This is the main spring of a skateboard's steering: it carries the arm's ring and pushes it back to square. Heights are from the floor of the washer beneath it.

1. The washer's floor is flat over 21 mm. Beyond that it curves up with a 4.5 mm radius.
2. The ring's seat is 13.2 mm above the floor when square. It is a recess 26 mm across and 2 mm deep.
3. A 9.525 mm steel pin runs through the middle.
4. The ring carries 360 N at rest and rocks by up to 28° each way.
5. The spring must be under some squeeze when the ring is square, and the rider can tighten it further.
6. It should damp the swing, and work from -10 to 40 °C in the wet.
7. Make 200,000 a year.

At 28° of rocking, the bushing's edge is squeezed by about 12.9 × sin 28° = 6 mm, nearly half its height. Cast polyurethane rubber of 90 Shore A is chosen to take that, spring back and damp the swing. Its life under this squeeze is still to be tested. It is poured into heated moulds that part at the wide end.

The free height is 14 mm in a 13.2 mm gap, so 0.8 mm of squeeze holds the ring square from the start. The rider's 360 N adds about 0.8 MPa over the 425 mm² section.

The barrel widens from 25.2 mm at the washer to 25.8 mm at the ring, where it has 0.1 mm of play all round in the seat. That taper also lets it leave the mould. The lower edge has a 1.5 mm radius to nest in the washer's curve. The bore starts at 9.7 mm and opens by 1° a side, to free the core.

CAD program (FreeCAD, mm):

```python
"""Lower bushing."""

import FreeCAD as App
import Part
from FreeCAD import Vector
from math import radians, tan

EDGE_R = 1.5
BARREL_D, BARREL_TOP_D, BARREL_H = 25.2, 25.8, 13.2
BUSHING_BORE, PRELOAD = 9.7, 0.4  # BARREL_H is the fitted height; the bushing is drawn at its free height, longer by PRELOAD at each end


def slope(angle):
    return tan(radians(angle))


bore, top = BUSHING_BORE / 2, BARREL_H + 2 * PRELOAD
barrel = Part.makeCone(BARREL_D / 2, BARREL_TOP_D / 2, top)
bottom_edge = min(barrel.Edges, key=lambda e: e.CenterOfMass.z)
barrel = barrel.makeFillet(EDGE_R, [bottom_edge])
bushing = barrel.cut(Part.makeCone(bore, bore + top * slope(1), top))

result = bushing
Part.show(result)
```
